We need the wheel that drives a rubber track on a slope mower. The shaft turns at 124 rpm and the machine should then do 4 km/h. Peak torque is 140 Nm.

The track has a 60 mm pitch. Its cords lie 10 mm outside its inner face, and it is 30 mm thick in all. Each link has a window 36 mm long and 22 mm wide on the centre line. Guide lugs stand 20 mm inward on both sides and leave 26 mm between them.

The shaft's seat is 25 mm with an 8 mm key that stands 3 mm proud. A 33 mm collar and a 33 mm end washer clamp the wheel from both sides, centred on the track. Mud, sand and stones get in all the time. Yearly need: 600.

At 124 rpm, 4 km/h means about 540 mm a turn, so nine teeth at 60 mm. The cord line then has a radius of 86 mm. Taking off 10 mm gives a root radius of 76 mm, on which the track's inner face rests.

The body is 20 mm thick, 1 mm clear on each side in the window and 3 mm from the guide lugs. That thickness also keeps the key's pressure down: 140 Nm at 12.5 mm is 11.2 kN, which presses on 3 x 20 mm with 187 MPa. A 12 mm plate would see 311 MPa.

Teeth are 30 mm wide at the root and 12 mm at the tip, 20 mm high with rounded corners, so they enter the 36 mm windows freely. Sand makes wear the main concern, so it is C45, laser-cut, drilled and broached, then hardened. The bore is ground afterwards to 25.03 mm. Five 22 mm holes take out 0.3 kg.

CAD program (FreeCAD, mm):

```python
"""Sprocket."""

import math
import FreeCAD as App
import Part
from FreeCAD import Vector

KEY_SEAT = {6: (3.5, 2.8), 8: (4, 3.3), 6.35: (3.2, 3.4)}  # DIN 6885 and 1/4 inch: depth in shaft and hub
SPROCKET_TEETH, SPROCKET_ROOT, SPROCKET_TIP, SPROCKET_T, TOOTH_WIDTH = 9, 76, 96, 20, (30, 12)
SPROCKET_HOLES = (5, 50, 22)  # count, radius, diameter
SHAFT_D = 25
SPROCKET_BORE = SHAFT_D + 0.03


def polar(radius, angle):
    """A point at that radius and angle in radians."""
    return Vector(radius * math.cos(angle), radius * math.sin(angle), 0)


def hole(place, d):
    return Part.makeCylinder(d / 2, SPROCKET_T + 2, place - Vector(0, 0, 1))


def keyway(d, width):
    return Part.makeBox(d / 2 + KEY_SEAT[width][1], width, SPROCKET_T + 2, Vector(0, -width / 2, -1))


def tooth_edges():
    """One tooth with rounded tip corners, and the root arc up to the next tooth."""
    root, tip = (w / 2 for w in TOOTH_WIDTH)
    foot = math.sqrt(SPROCKET_ROOT ** 2 - root ** 2)
    rounding = 5
    flank = math.atan2(root - tip, SPROCKET_TIP - foot)
    turn = math.pi / 2 - flank
    setback = rounding * math.tan(turn / 2)
    center = Vector(SPROCKET_TIP - rounding, setback - tip, 0)

    lower = [
        Vector(foot, -root, 0),
        center + polar(rounding, -turn),
        center + polar(rounding, -turn / 2),
        center + polar(rounding, 0),
    ]
    upper = [Vector(p.x, -p.y, 0) for p in lower]
    pitch = 2 * math.pi / SPROCKET_TEETH
    next_foot = polar(SPROCKET_ROOT, pitch - math.asin(root / SPROCKET_ROOT))

    return [
        Part.LineSegment(lower[0], lower[1]).toShape(),
        Part.Arc(lower[1], lower[2], lower[3]).toShape(),
        Part.LineSegment(lower[3], upper[3]).toShape(),
        Part.Arc(upper[3], upper[2], upper[1]).toShape(),
        Part.LineSegment(upper[1], upper[0]).toShape(),
        Part.Arc(upper[0], polar(SPROCKET_ROOT, pitch / 2), next_foot).toShape(),
    ]


def make_sprocket_blank():
    count, radius, d = SPROCKET_HOLES
    tooth = tooth_edges()
    edges = []
    for i in range(SPROCKET_TEETH):
        for edge in tooth:
            edges.append(edge.rotated(Vector(0, 0, 0), Vector(0, 0, 1), i * 360 / SPROCKET_TEETH))
    blank = Part.Face(Part.Wire(edges)).extrude(Vector(0, 0, SPROCKET_T))
    for i in range(count):
        blank = blank.cut(hole(polar(radius, math.pi * (2 * i + 1) / count), d))
    return blank


sprocket = make_sprocket_blank()
sprocket = sprocket.cut(hole(Vector(0, 0, 0), SPROCKET_BORE))
sprocket = sprocket.cut(keyway(SHAFT_D, 8))

result = sprocket
Part.show(result)
```
